Surplus food-grade oil drips from a plate inside a dough divider, and a loose pan has to catch it. Design the pan's body; its two end plates will be cut to suit.

The pan stands on a shelf that reaches 315 mm to the left from an upright bracket and is 160 mm deep. Oil falls from a corner 270 mm left of the bracket, 34 mm in front of the shelf's rear edge and 38 mm above the shelf. The upright wall of a sheet-metal shield begins 338 mm left of the bracket, 28 mm in front of the shelf's rear edge, and rises 63 mm above the shelf. A cylinder begins 368 mm left of the bracket.

The machine's oil box holds 0.77 litres. If all of it runs through unnoticed, the pan must still hold it. The pan is taken out, emptied and washed by hand. 100 a year.

The pan must hold 0.77 litres below a corner only 38 mm up, so it has to be long and shallow. I make it 320 mm long, 110 mm wide and 30 mm high. Inside that is about 0.97 litres, and a full oil box stands 23 mm deep. The rim stays 8 mm below the dripping corner, so the pan can be drawn out from under it.

Set with its rear side at the shelf's rear edge and 13 mm from the bracket, it overhangs the shelf by 18 mm on the left and ends 5 mm short of the shield. The drip then falls 63 mm inside that end.

The body is 1.5 mm stainless 304, laser cut and folded into a U with inside radii of 1.6 mm. Floor and long sides are one piece, so only the two ends need tight welds. The rounded lower edges are easy to wipe.

The model, in CadQuery:

```python
"""Oil pan.

The origin is on the shelf, under the middle of the pan: 173 mm left of the
bracket and 55 mm in front of the shelf's rear edge.
"""

import cadquery as cq

BEND_R = {1: 1, 1.5: 1.6, 2: 2.5, 3: 4, 8: 13}
OIL_PAN = (320, 110, 30)


def trough(length, width, height, t):
    """Floor and two sides of a tight box; its ends are welded in."""
    r = BEND_R[t]
    inside = (
        cq.Workplane("XY", origin=(0, 0, t))
        .box(length, width - 2 * t, height - t, centered=(True, True, False))
        .edges("|X and <Z")
        .fillet(r)
    )
    return (
        cq.Workplane("XY")
        .box(length, width, height, centered=(True, True, False))
        .edges("|X and <Z")
        .fillet(r + t)
        .cut(inside)
    )


result = trough(*OIL_PAN, 1.5)
```
